This is one of two identical side frames that carry a small desk lamp. We need 200 a year. Measure from the shoulder axis, which is level and 163.3 mm above the desk, and from the lamp's middle plane.

The inner face crosses the axis 9 mm from the middle and leans out 11 degrees downward. Two upright plates tie the frames together and carry the battery; they end 63.7 mm below the axis. Their 4 mm square tenons, one each and 24 mm apart, enter the face squarely 52.9 mm below the axis. A level 26.5 x 17.5 mm battery passes through, centred 36.2 mm below. A 5 mm post runs on the axis. Its 12 mm screw head bears 11.8 mm from the middle, or a 7.8 mm spring bears at 10.8 mm with 18 N. A fixed disc has a 14 x 3.5 x 1.2 mm key, 6.5 mm up the face from the axis.

The lamp weighs 145 g, with its centre of mass up to 34 mm sideways. Keep within 150 mm width. Battery leads loop through below the plates.

The foot has to be flat well beyond 34 mm, and the frame must stay light. I rout it from 4 mm birch plywood as an open frame with a 12.5 mm rim. It is 134 mm wide, and its R25 corners leave 42 mm of flat each way. The opening also lets the leads through.

The battery window is 27.1 x 19.2 mm, taller than the battery because a level block passes through a leaning sheet. The tenon mortises are 4.2 mm square, with R0.8 reliefs in the corners so that square tenons seat.

A screw head on the leaning face would bear on one edge. On an angle plate I therefore cut a 12.5 mm seat square to the axis, with an 8.2 mm spring pocket 1 mm deeper and a 5.4 mm pivot hole. The disc's key gets a blind mortise 1.5 mm deep. It lies above the axis, where the tilted seat leaves the most wood.

The model, in FreeCAD:

```python
"""Frame. Inner face on z = 0; the shoulder axis passes the middle of the sheet at x = y = 0.
y runs up the leaning face, and every drop but the battery's is taken along it."""

import math
import FreeCAD as App
import Part
from FreeCAD import Vector

PLY = 4  # set to the sheet as measured: the window's height and the seat's depth follow it
CORNER_R = 1.2  # inside corners, for a 2 mm cutter
RELIEF_R = 0.8  # dog-bone reliefs at the tenons, for a 1.5 mm cutter
LEAD_IN = 0.4  # chamfer at the mouth of the pivot hole
BOSS_D = 26
PIVOT_HOLE = 5.4  # runs on the 5 mm post
LEAN = 11
FRAME_DROP = 166
FRAME_W = 134
FOOT_R = 25
RIM = 12.5
SIDE_SLOPE = 24.5
SHOULDER_DROP = 21
SHOULDER_SLOPE = 35
SHOULDER_R = 6
WAIST_R = 4
PANEL_DROP = 64.5
TENON = 4
TENON_PITCH = 24
TENON_DROP = 53.5
TENON_PLAY = 0.2
WINDOW_PLAY, WINDOW_RISE = 0.6, 0.2  # the battery lies on the plates, so most of its play is above it
SEAT_D = 12.5  # seat for the screw head, square to the axis in the leaning frame
SEAT_Y = 11.8  # its floor, from the middle of the stand
WEDGE_T = 3  # on the axis
KEY_L = 14
KEY_W = 3.5
KEY_RISE = 6.5
KEY_PLAY, KEY_DEPTH = 0.2, 1.5  # its blind mortise
POCKET_D = 8.2
SHOULDER_POCKET = 1
BATTERY_W = 26.5
BATTERY_T = 17.5
BATTERY_DROP = 36.2
SIN, COS, TAN = (f(math.radians(LEAN)) for f in (math.sin, math.cos, math.tan))
ARM_FACE = 1.5 * PLY
FRAME_GAP = ARM_FACE + WEDGE_T
FRAME_MID = FRAME_GAP + PLY / 2 / COS
WINDOW_H = (BATTERY_T + WINDOW_PLAY + PLY * SIN) / COS
MORTISE = TENON + TENON_PLAY
MORTISES = [(side * TENON_PITCH / 2, -TENON_DROP) for side in (-1, 1)]
DOG_BONE = 0.7 * RELIEF_R  # each relief just takes in its corner
UP = Vector(0, 0, 1)


def near(solid, *spots):
    """The upright edge nearest to each spot."""
    middles = [Vector(x, y, PLY / 2) for x, y in spots]
    return [min(solid.Edges, key=lambda e: e.CenterOfMass.distanceToPoint(m)) for m in middles]


def flank(radius, drop):
    """Half the width, at that drop, of the sloping side that leaves a foot corner of that radius."""
    slope = math.radians(SIDE_SLOPE)
    return FRAME_W / 2 - FOOT_R + radius / math.cos(slope) - (FRAME_DROP - FOOT_R - drop) * math.tan(slope)


def plate(*points):
    """A polygon through the full thickness of the sheet."""
    corners = [Vector(x, y, 0) for x, y in points]
    return Part.Face(Part.makePolygon(corners + corners[:1])).extrude(UP * PLY)


def frame_outline():
    shoulder = flank(FOOT_R, SHOULDER_DROP)
    foot = flank(FOOT_R, FRAME_DROP)
    apex = shoulder * math.tan(math.radians(SHOULDER_SLOPE)) - SHOULDER_DROP
    feet = [(-foot, -FRAME_DROP), (foot, -FRAME_DROP)]
    shoulders = [(shoulder, -SHOULDER_DROP), (-shoulder, -SHOULDER_DROP)]
    outline = plate(*feet, shoulders[0], (0, apex), shoulders[1])
    outline = outline.makeFillet(FOOT_R, near(outline, *feet))
    outline = outline.makeFillet(SHOULDER_R, near(outline, *shoulders))
    boss = Part.makeCylinder(BOSS_D / 2, PLY)
    boss.rotate(Vector(), UP, -90)  # keeps the seam inside the plate
    outline = outline.fuse(boss).removeSplitter()
    waist = [
        e for e in outline.Edges
        if abs(e.CenterOfMass.z - PLY / 2) < 0.01 and -BOSS_D / 2 < e.CenterOfMass.y < -1
    ]
    return outline.makeFillet(WAIST_R, waist)


def frame_opening():
    radius, bottom = FOOT_R - RIM, FRAME_DROP - RIM
    low, high = flank(radius, bottom), flank(radius, PANEL_DROP)
    feet = [(-low, -bottom), (low, -bottom)]
    top = [(high, -PANEL_DROP), (-high, -PANEL_DROP)]
    opening = plate(*feet, *top)
    opening = opening.makeFillet(radius, near(opening, *feet))
    return opening.makeFillet(CORNER_R, near(opening, *top))


def frame_window():
    # takes the 6LR61 battery, lying level through the leaning frame
    x = (BATTERY_W + WINDOW_PLAY) / 2
    middle = (WINDOW_RISE - BATTERY_DROP) / COS
    low, high = middle - WINDOW_H / 2, middle + WINDOW_H / 2
    corners = [(-x, low), (x, low), (x, high), (-x, high)]
    window = plate(*corners)
    return window.makeFillet(CORNER_R, near(window, *corners))


def key_mortise():
    y = KEY_RISE + PLY / 2 * TAN
    end = (KEY_L + KEY_PLAY) / 2
    r = (KEY_W + KEY_PLAY) / 2
    x = end - r
    slot = Part.Wire([
        Part.LineSegment(Vector(-x, y - r, 0), Vector(x, y - r, 0)).toShape(),
        Part.Arc(Vector(x, y - r, 0), Vector(end, y, 0), Vector(x, y + r, 0)).toShape(),
        Part.LineSegment(Vector(x, y + r, 0), Vector(-x, y + r, 0)).toShape(),
        Part.Arc(Vector(-x, y + r, 0), Vector(-end, y, 0), Vector(-x, y - r, 0)).toShape(),
    ])
    return Part.Face(slot).extrude(UP * KEY_DEPTH)


frame = frame_outline()
for tool in (frame_opening(), frame_window(), key_mortise()):
    frame = frame.cut(tool)

for x, y in MORTISES:
    frame = frame.cut(Part.makeBox(MORTISE, MORTISE, PLY, Vector(x - MORTISE / 2, y - MORTISE / 2, 0)))
    reach = MORTISE / 2 - DOG_BONE
    for dx in (-1, 1):
        for dy in (-1, 1):
            relief = Part.makeCylinder(RELIEF_R, PLY)
            relief.rotate(Vector(), UP, 90 * (1 + dx))  # keeps the seam inside the mortise
            relief.translate(Vector(x + dx * reach, y + dy * reach, 0))
            frame = frame.cut(relief)

axis = Vector(0, -SIN, COS)
seat = Vector(0, 0, PLY / 2) + axis * (SEAT_Y - FRAME_MID)
pocket = seat - axis * SHOULDER_POCKET
frame = frame.cut(Part.makeCylinder(SEAT_D / 2, PLY, seat, axis))
frame = frame.cut(Part.makeCylinder(POCKET_D / 2, PLY, pocket, axis))
frame = frame.cut(Part.makeCylinder(PIVOT_HOLE / 2, 2 * PLY, pocket - axis * (2 * PLY), axis))
frame = frame.cut(Part.makeCone(PIVOT_HOLE / 2, PIVOT_HOLE / 2 + LEAD_IN, LEAD_IN, pocket - axis * LEAD_IN, axis))

result = frame
Part.show(result)
```
